We need the lid over the battery and camera bay of a small survey aircraft, 3,000 a year. It is opened by hand after every flight.

Datum: x from the centre plane, y aft from the nose, z up from the ground. The body is foam with 8 mm walls, and the lid continues its outer surface. In side view the seam runs through (y, z) 20,124; 49,110; 69,111; 215,133; 240,160 and 245,220, with corners rounded at 30 mm.

At the front, a plywood tongue 18 wide, 26 long and 3 thick is glued to the lid with its top at z 103, from y 34. It slides under a lip that ends at y 41. Magnets of 5 x 2 mm sit in the seam at y 170, x ±52.5. Notches inside the rim have side walls at x ±45 (y 104) and ±55.5 (y 200), each 20 long and 5.2 deep. A turn button behind the lid holds its rear edge.

Air lifts it with up to 10 N. The electronics need at least 75 mm² of cooling inlet.

The lid must match the body and weigh little, so I mould it in the same foam with the same 8 mm wall. The mould parts along the seam.

The front stays solid as far as y 41, and a pad 18 mm wide behind it gives the tongue a glued face from y 46 to 60. The tongue and the button take the 10 N; the magnets only keep the lid seated.

Nothing in that set stops the lid from sliding across, so four lugs reach 5 mm below the seam into the rim's notches. Each is 6 mm thick and 16 mm long, with 0.2 mm of play sideways and 2 mm fore and aft. Their lower edges are chamfered by 1 mm to find the notches.

The cooling inlet is a 14 mm wide ramp that ends in a slot 6 mm long, 84 mm² in all. A groove 1 mm deep runs round the raised canopy and widens on each side into a finger grip.

The part in build123d (millimetres):

```python
"""Hatch."""

import functools
import math
from bisect import bisect
from itertools import accumulate
from build123d import *

POD_ROWS = [  # y, keel, crown, half breadth, height of the widest line, fullness above it and below it, share of the breadth left at the waist
    (0, 75, 85, 6, 80, 2, 2, 1),
    (2, 64, 94, 16, 78, 2, 2, 1),
    (8, 51, 103, 26, 75, 2, 2.1, 1),
    (22, 38, 116, 35, 73, 2, 2.3, 1),
    (50, 26, 134, 45, 75, 2.1, 2.6, 1),
    (100, 19, 159, 56, 80, 2.1, 3, 1),
    (160, 16, 183, 62, 86, 2.2, 3.2, 1),
    (225, 15, 201, 64, 92, 2.5, 3.2, 1),
    (268, 15, 208, 62, 96, 2.8, 3.2, 1),
    (315, 15, 222, 56, 100, 3.3, 3.3, 1),
    (365, 17, 228, 50, 105, 3.6, 3.4, 0.96),
    (425, 21, 231, 41, 112, 3.9, 3.8, 0.78),
    (472, 25, 233, 34, 116, 4, 4.6, 0.42),
    (498, 27, 233, 30, 118, 4, 5.2, 0.2),
    (522, 29, 233, 27, 118, 4, 6, 0.1),
    (537, 32, 233, 21, 118, 4, 7, 0.1),
    (542, 34, 233, 17, 118, 4, 8, 0.1),
]
WAIST_Z, WAIST_REACH = 112, 44
POD_WALL = 8
ROOM_FRONT = 28
ROOM_REAR = 430
HATCH_SEAM = [(20, 124), (49, 110), (69, 111), (215, 133), (240, 160), (245, 220)]
CANOPY_LINE = [(45, 143), (73, 133), (163, 150), (211, 159), (222, 220)]
CANOPY_RISE, CANOPY_GROOVE = 0.5, (2.5, 1)  # the groove round its foot: wide, deep
FINGER_GRIP = [(141, 144), (170, 150), (169, 157), (142, 151)]
SCOOP_Y, SCOOP_Z, SCOOP_WIDTH = 62, 140, 14
MAGNET_Y, MAGNET_X, MAGNET_D, MAGNET_T = 170, 52.5, 5, 2
TONGUE_Z, TONGUE_FRONT, TONGUE_LENGTH, TONGUE_WIDTH = 103, 34, 26, 18
HATCH_LUGS, LUG, LUG_PLAY = [(104, 45), (200, 55.5)], (6, 16, 5), (0.2, 2)  # y and the x of the seat's wall; thick, long, under the seam; across, along


def block(x0, x1, y0, y1, z0, z1):
    return Solid.make_box(abs(x1 - x0), abs(y1 - y0), abs(z1 - z0), Plane((min(x0, x1), min(y0, y1), min(z0, z1))))


def outline(points, radius=0):
    """A polygon on the XY plane, its corners rounded."""
    if sum(a[0] * b[1] - a[1] * b[0] for a, b in zip(points, [*points[1:], points[0]])) < 0:
        points = points[::-1]
    face = Face(Wire.make_polygon([Vector(*p) for p in points]))
    return face.fillet_2d(radius, face.vertices()) if radius else face


def side_prism(face, x0, x1):
    """A side view (y, z) drawn through from x0 to x1."""
    return Solid.extrude(Plane.YZ.offset(x0) * face, (x1 - x0, 0, 0))


def even(rows, count):
    """Rows at even steps, on curves that pass through the given ones and never overshoot them."""
    steps = [math.dist(a[:4], b[:4]) for a, b in zip(rows, rows[1:])]
    rates = [[(v - u) / h for u, v in zip(a, b)] for a, b, h in zip(rows, rows[1:], steps)]
    slopes = [rates[0], *([2 * p * q / (p + q) if p * q > 0 else 0 for p, q in zip(a, b)] for a, b in zip(rates, rates[1:])), rates[-1]]
    out = []
    for i in range(count):
        s, k = i * sum(steps) / (count - 1), 0
        while k < len(steps) - 1 and s > steps[k]:
            s, k = s - steps[k], k + 1
        t, h = s / steps[k], steps[k]
        out.append([(1 + 2 * t) * (1 - t) ** 2 * a + t * (1 - t) ** 2 * h * p + t * t * (3 - 2 * t) * b + t * t * (t - 1) * h * q
                    for a, b, p, q in zip(rows[k], rows[k + 1], slopes[k], slopes[k + 1])])
    return out


def pod_side(keel, crown, half, mid, above, below, waist, count=18):
    """Points (x, z) from the keel to the crown."""
    fine = []
    for k in range(401):
        turn = math.pi * (k / 400 - 0.5)
        power, end = (above, crown) if turn > 0 else (below, keel)
        z = mid + (end - mid) * abs(math.sin(turn)) ** (2 / power)
        fine.append((half * abs(math.cos(turn)) ** (2 / power) * (1 - (1 - waist) * math.exp(-((z - WAIST_Z) / WAIST_REACH) ** 4)), z))
    run, side = [0, *accumulate(math.dist(a, b) for a, b in zip(fine, fine[1:]))], []
    for k in range(1, count):
        s = run[-1] * (k / count - 0.05 * math.sin(2 * math.pi * k / count))
        i = bisect(run, s) - 1
        side.append(tuple(a + (b - a) * (s - run[i]) / (run[i + 1] - run[i]) for a, b in zip(fine[i], fine[i + 1])))
    return [(0, keel), *side, (0, crown)]


def pod_section(y, *row):
    side = pod_side(*row)
    ring = [Vector(x, y, z) for x, z in side] + [Vector(-x, y, z) for x, z in side[-2:0:-1]]
    seam = len(ring) * 3 // 4
    return Wire([Edge.make_spline(ring[seam:] + ring[:seam], periodic=True, parameters=list(range(len(ring) + 1)))])


def pod_row(y):
    return min(even(POD_ROWS, 1200), key=lambda row: abs(row[0] - y))


@functools.cache
def pod_body(grow=0.0, lap=0.0):
    """The pod's outer body, or one that stands off it by grow, and under the chin by lap more."""
    rows = [(y - grow * max(0, 1 - y / 30), keel - grow * min(1, 0.4 + y / 40) - lap * min(1, y / 30), crown + grow * min(1, 0.4 + y / 40),
             half + grow * min(1, 0.4 + y / 40) + lap * min(1, y / 30), *rest) for y, keel, crown, half, *rest in even(POD_ROWS, 36)]
    return Solid.make_loft([pod_section(*row) for row in rows])


@functools.cache
def pod_hollow(wall=POD_WALL):
    reach = POD_WALL - wall
    rows = [row for row in even(POD_ROWS, 36) if ROOM_FRONT + 8 < row[0] < ROOM_REAR - 8]
    rows = [[ROOM_FRONT - reach, *pod_row(ROOM_FRONT)[1:]], *rows, [ROOM_REAR + reach, *pod_row(ROOM_REAR)[1:]]]
    rows = [(y, keel + wall, crown - wall, half - wall, mid, above, below, (half * waist - wall) / (half - wall)) for y, keel, crown, half, mid, above, below, waist in rows]
    return Solid.make_loft([pod_section(*row) for row in even(rows, 18)])


def above_line(line, radius, grow=0.0):
    """All that lies above a seam drawn in the side view."""
    face = outline([*line, (line[0][0], line[-1][1])])
    face = face.fillet_2d(radius, [v for v in face.vertices() if (round(v.X), round(v.Y)) in line[1:-1]])
    return side_prism(Face(face.outer_wire().offset_2d(grow)) if grow else face, -90, 90)


def hatch_space():
    return above_line(HATCH_SEAM, 30)


SEAM_SLOPE = math.degrees(math.atan2(HATCH_SEAM[3][1] - HATCH_SEAM[2][1], HATCH_SEAM[3][0] - HATCH_SEAM[2][0]))
SEAM = Pos(0, MAGNET_Y, HATCH_SEAM[2][1] + (MAGNET_Y - HATCH_SEAM[2][0]) * math.tan(math.radians(SEAM_SLOPE))) * Rot(SEAM_SLOPE, 0, 0)


def magnet_seat():
    half = MAGNET_D / 2 + 0.1
    return SEAM * block(MAGNET_X - 12, MAGNET_X + half, -half, half, -MAGNET_T, MAGNET_T)


def on_seam(y):
    return SEAM * Pos(0, (y - MAGNET_Y) / math.cos(math.radians(SEAM_SLOPE)), 0)


def scoop():
    """The air inlet: a ramp that runs into a slot."""
    ramp = [(SCOOP_Y - 6, SCOOP_Z), (SCOOP_Y + 12, SCOOP_Z + 1), (SCOOP_Y + 12, 120), (SCOOP_Y + 18, 120), (SCOOP_Y + 18, 170), (SCOOP_Y - 6, 170)]
    return side_prism(outline(ramp), -SCOOP_WIDTH / 2, SCOOP_WIDTH / 2)


@functools.cache
def make_hatch():
    with BuildPart() as canopy:
        add(pod_body(CANOPY_RISE))
        add(above_line(CANOPY_LINE, 14), mode=Mode.INTERSECT)
    with BuildPart() as groove:  # round the canopy, with a finger grip on each side
        add(above_line(CANOPY_LINE, 14, CANOPY_GROOVE[0]))
        add(above_line(CANOPY_LINE, 14), mode=Mode.SUBTRACT)
        add(side_prism(outline(FINGER_GRIP, 2), -90, 90))
        add(pod_body(-CANOPY_GROOVE[1]), mode=Mode.SUBTRACT)
    with BuildPart() as hatch:
        add(pod_body())
        add(hatch_space(), mode=Mode.INTERSECT)
        add(canopy.part)
        add(groove.part, mode=Mode.SUBTRACT)
        add(pod_hollow() - block(-90, 90, 0, TONGUE_FRONT + 7, 0, 150), mode=Mode.SUBTRACT)
        add(block(-TONGUE_WIDTH / 2, TONGUE_WIDTH / 2, TONGUE_FRONT + 12, TONGUE_FRONT + TONGUE_LENGTH, TONGUE_Z, 130) & pod_hollow(POD_WALL / 2))  # the tongue's pad
        for y, x in HATCH_LUGS:  # four lugs inside the pod's rim keep it from sliding across
            (thick, long, deep), face = LUG, x - LUG_PLAY[0]
            with BuildPart(mode=Mode.PRIVATE) as lug:
                add(on_seam(y) * block(face - thick, face, -long / 2, long / 2, -deep, 30))
                chamfer(lug.faces().sort_by(Axis.Z)[0].edges(), 1)
                add(pod_hollow(POD_WALL / 4), mode=Mode.INTERSECT)
            add([lug.part, lug.part.mirror(Plane.YZ)])
        add(magnet_seat(), mode=Mode.SUBTRACT)
        add(magnet_seat().mirror(Plane.YZ), mode=Mode.SUBTRACT)
        add(scoop(), mode=Mode.SUBTRACT)
    return hatch.part


result = make_hatch()
```
